One of two beams along a grinder's frame, this one carries a sliding body on top and the grinding head on a cross pivot. From the pivot's axis, x to the rear: the beam joins end plates at -255 and 640 mm; its underside, 40 mm below the axis, is welded to a 10 mm plate from 370 mm on, and its top, 80 mm higher, takes a welded 4 mm guide seat with M5 screws every 60 mm from -90 to 510 and stop screws M6 at -148.75 and 568.75. A lug, 20 mm thick and 60 wide, comes up from below to 27 mm above the axis and rocks by up to 4.5 degrees on a 25 mm pin with a 32 mm shoulder on the inner side. There two M6 screws, level with the axis and 23 mm to either side of it, hold the pin's 62 mm flange, and three clamps with M6 screws hold a cable, 14 mm below the axis at 110, 325 and 540 mm. Three M5 screws close threaded holes in the outer wall, 20 mm above the axis at -230, 185 and 600 mm. In transit the pivot region sees 700 N m of bending; 120 beams are built a year, for wet and dusty work.

Sawn rectangular tube, 80 × 60 × 6 mm in S235, gives the height between seat and plate directly, and it has room inside for the lug. That hides the pivot in the beam and costs no height.

The lug enters through a routed window of 78 × 26 mm in the underside. It leaves 3 mm on each side of the lug and some 7 mm at its ends when it rocks. This is the weakest section: with window and bores taken off, about 19,000 mm³ remain, and 700 N m gives 37 MPa. That leaves room for shocks.

The outer wall has a 25 mm bore for the pin and the inner wall a 32 mm bore for its shoulder. Both are finished in the welded frame, in line with the opposite beam, because welding would pull them out of line. The guide's M5 threads run through seat and wall together, 10 mm deep. Two M6 threads in the inner wall hold the pin's flange, and three more take cable clamps.

The model, in build123d:

```python
"""Left rail."""

import math
from functools import cache
from build123d import *

LEFT, RIGHT = SIDES = (-1, 1)


def grid(xs, ys):
    return [(x, y) for x in xs for y in ys]


RAIL_Z = 387
RAIL_W = 60
RAIL_H = 80
RAIL_WALL = 6
RAIL_X = (-255, 640)
LUG_WINDOW, PIN_SCREWS = (78, 26), [(-23, 0), (23, 0)]
RAIL_SCREWS = grid((-230, 185, 600), (RAIL_Z + 20,))
CLAMP_SCREWS = grid((110, 325, 540), (RAIL_Z - 14,))
STROKE = 400
OVERRUN = 5
BLOCK_X = (-95, 115)
BLOCK_L = 77.5
GUIDE_SCREWS = grid(range(-90, 511, 60), (0,))
SLIDE_STOPS = [(BLOCK_X[0] - BLOCK_L / 2 - OVERRUN - 10, 0), (BLOCK_X[1] + BLOCK_L / 2 + STROKE + OVERRUN + 10, 0)]
UPRIGHT = Rot(90, 0, 0)
ORIGIN = [(0, 0)]
TOP = (Align.CENTER, Align.CENTER, Align.MAX)
CUT = Mode.SUBTRACT


def up(z):
    return Pos(0, 0, z)


def on(place, spots=ORIGIN):
    return [place * Pos(x, y) for x, y in spots]


def outline(corners, radius=0, plane=Plane.XY):
    """A face through corners (x, y) or (x, y, radius)."""
    corners = [(Vector(c[0], c[1]), c[2] if len(c) > 2 else radius) for c in corners]
    if sum(a.cross(b).Z for (a, _), (b, _) in zip(corners, corners[1:] + corners[:1])) < 0:
        corners.reverse()
    ends, edges = [], []
    for k, (p, r) in enumerate(corners):
        a, b = (corners[k - 1][0] - p).normalized(), (corners[(k + 1) % len(corners)][0] - p).normalized()
        half = math.acos(max(-1, min(1, a.dot(b)))) / 2
        ends.append((p + a * (r / math.tan(half)), p + b * (r / math.tan(half))))
        if r:
            edges.append(Edge.make_three_point_arc(ends[-1][0], p + (a + b).normalized() * (r / math.sin(half) - r), ends[-1][1]))
    edges += [Edge.make_line(ends[k - 1][1], ends[k][0]) for k in range(len(ends)) if (ends[k - 1][1] - ends[k][0]).length > 1e-6]
    face = Face(Wire(edges))
    return plane * (face if face.normal_at().Z > 0 else -face)


def oblong(x0, x1, y0, y1):
    return [(x0, y0), (x1, y0), (x1, y1), (x0, y1)]


def holes(place, spots, d, depth):
    with Locations(*on(place, spots)):
        Cylinder(d / 2, depth, align=TOP, mode=CUT)


def tube_face(w, h, wall, plane):
    """A rectangular hollow section."""
    outer, inner = (outline(oblong(-w / 2 + k, w / 2 - k, -h / 2 + k, h / 2 - k), 2 * wall - k) for k in (0, wall))
    return plane * Face(outer.outer_wire(), [inner.outer_wire()])


def for_side(s, plane):
    """Mirrors the left piece into the right one."""
    if s == RIGHT:
        mirror(about=plane, mode=Mode.REPLACE)


def rail(s):
    """The head's lug comes up through the window in its underside."""
    with BuildPart() as part:
        extrude(tube_face(RAIL_W, RAIL_H, RAIL_WALL, Plane.YZ.offset(RAIL_X[0])), RAIL_X[1] - RAIL_X[0], dir=(1, 0, 0))
        extrude(up(-RAIL_H / 2) * outline(oblong(-LUG_WINDOW[0] / 2, LUG_WINDOW[0] / 2, -LUG_WINDOW[1] / 2, LUG_WINDOW[1] / 2), 5), RAIL_WALL, mode=CUT)
        inside = Pos(0, RAIL_W / 2, 0) * Rot(-90, 0, 0)
        holes(inside, ORIGIN, 25, RAIL_W)
        holes(inside, ORIGIN, 32, RAIL_WALL)
        holes(inside, PIN_SCREWS, 6, RAIL_WALL)
        holes(up(RAIL_H / 2), GUIDE_SCREWS, 5, RAIL_WALL)
        holes(up(RAIL_H / 2), SLIDE_STOPS, 6, RAIL_WALL)
        holes(Pos(0, -RAIL_W / 2, -RAIL_Z) * UPRIGHT, RAIL_SCREWS, 5, RAIL_WALL)
        if s == LEFT:
            holes(inside, [(x, RAIL_Z - z) for x, z in CLAMP_SCREWS], 6, RAIL_WALL)
        for_side(s, Plane.XZ)
    return part.part


@cache
def make_left_rail():
    return rail(LEFT)


result = make_left_rail()
```
